An angle sensor's circuit board has to be held square in front of a brake's end face, where it may reach 90 °C. Heights count from that face: a central boss of 11.9 mm diameter stands 1.3 mm out, a turning magnet on an 8 mm hub reaches 4.7 mm, and the sensor, 1.8 mm thick on the board's near side, needs 1 mm of air in front of the magnet. The board is 22.4 mm square with two 2.2 mm holes, in line with M2 threads in the brake at (8.5, 6) and (-8.5, -6) mm from the axis; a 26 mm square cap with 1.3 mm walls closes over it all, and 5,000 sets are built a year.

The height follows from the stack: 4.7 mm to the magnet, 1 mm of air and 1.8 mm of sensor put the board at 7.5 mm. Two moulded posts of that height carry it, so the board's distance from the brake depends on one part only.

I use PBT with 30% glass, which stays stiff at 90 °C and holds the post height. The plate is 26 mm square, like the cap, and 1.3 mm thick. Its 12 mm hole fits the brake's boss and centres the base.

The posts are 4.6 mm across at the top with 2.2 mm holes, which leaves 1.2 mm of wall. Long M2 screws pass through them into the brake and clamp the board as well. The posts widen by 1° towards their roots, where 0.4 mm fillets ease the corner. A lip 0.7 mm high and 23.2 mm square centres the cap.

CAD program (build123d, mm):

```python
"""Encoder base. It lies on the brake at z = 0; a lip centres the cap.

The brief's heights run towards -z here, so with +y up, +x points left as one faces the brake.
"""

from build123d import *

CASE_R = 3
BRAKE_SPIGOT_D = 12
ENCODER_W = 26
ENCODER_WALL = 1.3
POST_D = 4.6
POST_H = 7.5
POST_HOLE_D = 2.2
ENCODER_POSTS = [(8.5, 6), (-8.5, -6)]

with BuildPart() as base:
    with BuildSketch():
        RectangleRounded(ENCODER_W, ENCODER_W, CASE_R)
    extrude(amount=-ENCODER_WALL, taper=1)
    with BuildSketch(Plane.XY.offset(-ENCODER_WALL)):
        lip = ENCODER_W - 2 * ENCODER_WALL - 0.2
        RectangleRounded(lip, lip, CASE_R - ENCODER_WALL)
    extrude(amount=-0.7, taper=10)
    with BuildSketch(Plane.XY.offset(-POST_H)), Locations(*ENCODER_POSTS):
        Circle(POST_D / 2)
    extrude(amount=POST_H - ENCODER_WALL, taper=-1)
    fillet([root.edge() for root in base.faces().filter_by(Axis.Z).group_by(Axis.Z)[1][0].inner_wires()], 0.4)
    Hole(BRAKE_SPIGOT_D / 2)
    with Locations(*ENCODER_POSTS):
        Hole(POST_HOLE_D / 2)

result = base.part
```
